Behind a servo motor's bearing shield sit lead loops, a position sensor and its circuit board. They need a watertight cover that also carries the terminal box. Datum: joint to the shield, z = 0, minus to the rear; y up from the shaft axis.

Requirements:
- Shield: spigot 99 x 6 with O-ring; M4 threads at (±32, 46.5) and (±32.5, -43.5), 9 mm deep
- Inside: leads out to 94 mm diameter as far as z -31; a 72 mm board at z -56, which must come out to the rear; parts back to z -80
- Rear lid: spigot 76 x 5.5 with O-ring, four M3 screws on radius 43.5 at 0°, 90°, 180° and 270°
- Terminal box: flat seat 55 above the axis, four M4 screws at ±21 by ±21 about z -39.5, with a way for leads between them
- Dust and water jets (IP65), about 100 °C
- 6,000 a year

A round barrel with a flat seat on top, open at both ends, suits die casting in A380. One slide forms the window for the leads.

The barrel is 107 mm across in front and 86 long. It tapers 1° outside and 1.1° inside, so the wall stays near 4.4 mm and the core draws. The rear opening is 76 mm, which lets the 72 mm board out.

Four long M4 screws clamp it from behind. The upper two run in ledges beside the terminal seat, the lower two in round ridges. Their heads sit 82 mm back, so a 90 mm screw engages the shield by 8 mm. The upper holes are cored right through, the lower ones for 32 mm.

The pedestal is 57 mm wide, with a 65 x 47 mm way round the bosses for the box's screws. Both end faces and O-ring bores are machined, and the pedestal is milled flat for its gasket.

CAD program (CadQuery, mm):

```python
"""Rear cover."""

import cadquery as cq
from math import atan2, cos, degrees, hypot, radians, sin, tan

STOCK = 0.5  # on the machined faces of die castings
DRAFT_IN = 3
DRAFT_DEEP = 1.1
LEAD = 0.5  # lead-in chamfer
PITCH = {3: 0.5, 4: 0.7, 6: 1, 8: 1.25, 12: 1, 16: 1.5, 20: 1.5}
CLEAR = {3: 3.4, 4: 4.5, 6: 6.6}
CORED = {4: (3, 8), 6: (4.6, 11)}  # diameter and depth of the cast lead for a tapped hole
DRILL_POINT = 140
FLANGE = 140
FLANGE_T = 14
HOUSING_L = 192
SHIELD_AT = -FLANGE_T - HOUSING_L
SHIELD_T = 14
REAR_SPIGOT_D = 99
REAR_SPIGOT_L = 6
COVER_AT = SHIELD_AT - SHIELD_T
COVER_D, COVER_L, COVER_DRAFT, COVER_EDGE = 107, 86, 1, 1.5
COVER_BORE, COVER_END, COVER_OPENING = 98.2, 6, 76
RIDGE_X, RIDGE_Y, RIDGE_L, RIDGE_R = 32.5, -43.5, 82, 5.2  # round the two lower screws
LEDGE_X, LEDGE_Y, LEDGE_R = 32, 46.5, 5.5  # round the two upper screws, whose heads stand behind it as small ears
LEDGE_LEAN, LEDGE_KNEE, LEDGE_BLEND, LEDGE_FLARE = 6, 39, 12, 28  # its flank leans out, and from the knee down flares into the barrel
LEDGE_SCREWS, RIDGE_SCREWS = [(i * LEDGE_X, LEDGE_Y) for i in (1, -1)], [(i * RIDGE_X, RIDGE_Y) for i in (-1, 1)]
COVER_SEAT = 8
LEDGE_CORE_D = 7.6
RIDGE_CORE_D = 6.2
RIDGE_CORED = 32
PEDESTAL_W, PEDESTAL_H, PEDESTAL_L = 57, 55, 78
PEDESTAL_WAY_L, PEDESTAL_WAY_W = 65, 47
REAR_LID_SCREW_R, REAR_LID_THREAD = 43.5, 6
BOX_AT = -258
WINDOW_X = -1.5
BOX_SCREWS = [(i * 21, j * 21) for i in (1, -1) for j in (1, -1)]  # about the window
BOX_THREAD = 7.4


def lean(depth, angle):
    """How far a drafted wall moves over its depth."""
    return depth * tan(radians(angle))


def polar(r, angle):
    return r * cos(radians(angle)), r * sin(radians(angle))


def section(points):
    """Half of a round piece, through corners (r, z), to be revolved about z."""
    return cq.Workplane("XZ").polyline(points).close()


def drill_tip(d):
    return d / 2 / tan(radians(DRILL_POINT / 2))


def drill_depth(d, thread):
    """Depth of the full core diameter under a blind thread."""
    return thread + 1.6 * PITCH[d]


def tapped_hole(d, thread):
    """A blind tapped hole, from z = 0 down."""
    core, depth = d - PITCH[d], drill_depth(d, thread)
    return section([(0, 0), (d / 2, 0), (d / 2, -thread), (core / 2, -thread), (core / 2, -depth), (0, -depth - drill_tip(core))]).revolve().val()


def bore(path, z):
    """The section inside a bored outline whose mouth opens toward the level z."""
    return section([*path, (0, path[-1][1]), (0, z), (path[0][0], z)])


COVER_FRONT_SEAT = [(REAR_SPIGOT_D / 2 + LEAD, 0), (REAR_SPIGOT_D / 2, -1.2), (REAR_SPIGOT_D / 2, -REAR_SPIGOT_L - 1), (COVER_BORE / 2 - 1, -REAR_SPIGOT_L - 1)]
COVER_REAR_SEAT = [(COVER_OPENING / 2 + LEAD, -COVER_L), (COVER_OPENING / 2, LEAD - COVER_L), (COVER_OPENING / 2, COVER_END + 1 - COVER_L)]
REAR_LID_SCREWS = [polar(REAR_LID_SCREW_R, 90 * k) for k in range(4)]
PEDESTAL = cq.Plane(origin=(0, PEDESTAL_H, BOX_AT + WINDOW_X - COVER_AT), xDir=(0, 0, 1), normal=(0, 1, 0))  # at the middle of the window
REAR = cq.Plane(origin=(0, 0, -COVER_L), xDir=(-1, 0, 0), normal=(0, 0, -1))


def cover_room():
    """The inside of the cover, with the bosses for the rear lid's screws."""
    floor, end = COVER_END - COVER_L, -COVER_L - STOCK
    room = (
        section([(0, STOCK), (COVER_BORE / 2, STOCK), (COVER_BORE / 2 - lean(STOCK - floor, DRAFT_DEEP), floor), (0, floor)])
        .revolve()
        .faces("<Z").edges().fillet(2)
    )
    opening = section([(0, floor), (COVER_OPENING / 2 - 0.3, floor), (COVER_OPENING / 2 - 0.7, end), (0, end)]).revolve()
    bosses = (
        cq.Workplane("XY", origin=(0, 0, floor - 1))
        .pushPoints(REAR_LID_SCREWS)
        .circle(4)
        .extrude(4.5, taper=DRAFT_IN)
    )
    return room.union(opening).cut(bosses)


def cover_window():
    """The way for the leads up through the pedestal, between the bosses for the box's screws."""
    way = cq.Sketch().rect(PEDESTAL_WAY_L, PEDESTAL_WAY_W).vertices().fillet(3)
    window = cq.Workplane(PEDESTAL).workplane(offset=3).placeSketch(way).extrude(-19, taper=DRAFT_IN)
    bosses = cq.Workplane(PEDESTAL).workplane(offset=3).pushPoints(BOX_SCREWS).circle(4.5).extrude(-19, taper=-DRAFT_IN)
    pins = (
        cq.Workplane(PEDESTAL)
        .workplane(offset=2)
        .pushPoints(BOX_SCREWS)
        .circle((CORED[4][0] + 0.1) / 2)
        .extrude(-CORED[4][1] - 2, taper=2)
    )
    return window.cut(bosses).union(pins)


def cover_cores():
    """The cored lengths of the screw holes: the upper two pins run right through, and are held at both ends."""
    front = cq.Workplane("XY", origin=(0, 0, STOCK))
    upper = front.pushPoints(LEDGE_SCREWS).circle(LEDGE_CORE_D / 2).extrude(-RIDGE_L - STOCK, taper=COVER_DRAFT)
    lower = (
        cq.Workplane("XY", origin=(0, 0, STOCK))
        .pushPoints(RIDGE_SCREWS)
        .circle(RIDGE_CORE_D / 2)
        .extrude(-RIDGE_CORED, taper=COVER_DRAFT)
    )
    return upper.union(lower)


def ledge_section(z, inset=0):
    """The ledge under the terminal box, at the level z, drawn in by its draft; its feet lie inside the barrel."""
    r, foot = LEDGE_R - inset, COVER_D / 4
    flank = LEDGE_X + r / cos(radians(LEDGE_LEAN))
    # The knee moves in along the bisector of its two flanks
    dx, dy = polar(inset / cos(radians((LEDGE_FLARE - LEDGE_LEAN) / 2)), (LEDGE_FLARE + LEDGE_LEAN) / 2)
    knee_x = LEDGE_X + LEDGE_R / cos(radians(LEDGE_LEAN)) + lean(LEDGE_Y - LEDGE_KNEE, LEDGE_LEAN) - dx
    knee_y = LEDGE_KNEE - dy
    side = [(knee_x + lean(knee_y - foot, LEDGE_FLARE), foot), (knee_x, knee_y), (flank - lean(r, LEDGE_LEAN), LEDGE_Y + r)]
    points = side + [(-x, y) for x, y in reversed(side)]
    wire = cq.Wire.makePolygon([cq.Vector(x, y, z) for x, y in points], close=True)
    wire = wire.fillet2D(LEDGE_BLEND + inset, [v for v in wire.Vertices() if abs(v.Y - knee_y) < 1e-6])
    return wire.fillet2D(r, [v for v in wire.Vertices() if v.Y > LEDGE_Y])


def cover_casting():
    end = -COVER_L - STOCK
    cover = (
        section([(0, STOCK), (COVER_D / 2, STOCK), (COVER_D / 2 - lean(STOCK - end, COVER_DRAFT), end), (0, end)])
        .revolve()
        .faces("<Z").edges().fillet(COVER_EDGE)
    )
    ledge = cq.Solid.makeLoft([ledge_section(STOCK), ledge_section(-RIDGE_L, lean(RIDGE_L + STOCK, COVER_DRAFT))], True)
    cover = cover.union(cq.Workplane(obj=ledge))
    # Ridges for the lower screws, and the pedestal
    depth = RIDGE_L + 2 * STOCK
    width, end_width = 2 * RIDGE_R, 2 * (RIDGE_R - lean(depth, COVER_DRAFT))
    for x, y in RIDGE_SCREWS:
        length, angle = 0.2 * hypot(x, y), degrees(atan2(y, x))
        ridge = (
            cq.Workplane("XY", origin=(0.9 * x, 0.9 * y, STOCK))
            .slot2D(length + width, width, angle)
            .workplane(offset=-depth)
            .slot2D(length + end_width, end_width, angle)
            .loft(ruled=True)
        )
        cover = cover.union(ridge)
    top = PEDESTAL_H + 0.3 + lean(PEDESTAL_L, COVER_DRAFT)
    pedestal = (
        cq.Workplane("XY", origin=(0, (top + LEDGE_Y) / 2, STOCK))
        .rect(PEDESTAL_W, top - LEDGE_Y)
        .extrude(-PEDESTAL_L - STOCK, taper=COVER_DRAFT)
    )
    return cover.union(pedestal).cut(cover_room()).cut(cover_window()).cut(cover_cores())


box_hole = tapped_hole(4, BOX_THREAD)
lid_hole = tapped_hole(3, REAR_LID_THREAD)

cover = (
    cover_casting()
    .cut(cq.Workplane("XY").circle(FLANGE / 2).extrude(1))
    .cut(cq.Workplane(REAR).circle(FLANGE / 2).extrude(1))
    .cut(bore(COVER_FRONT_SEAT, 1).revolve())
    .cut(bore(COVER_REAR_SEAT, -COVER_L - 1).revolve())
    .cut(cq.Workplane(PEDESTAL).rect(2 * COVER_L, COVER_D).extrude(3))
    .cut(cq.Workplane(PEDESTAL).pushPoints(BOX_SCREWS).eachpoint(lambda loc: box_hole.moved(loc), True))
    .copyWorkplane(cq.Workplane(REAR))
    .pushPoints(RIDGE_SCREWS)
    .cboreHole(CLEAR[4], COVER_SEAT, COVER_L - RIDGE_L, depth=COVER_L)
    .cut(cq.Workplane(REAR).pushPoints(REAR_LID_SCREWS).eachpoint(lambda loc: lid_hole.moved(loc), True))
)

result = cover
```
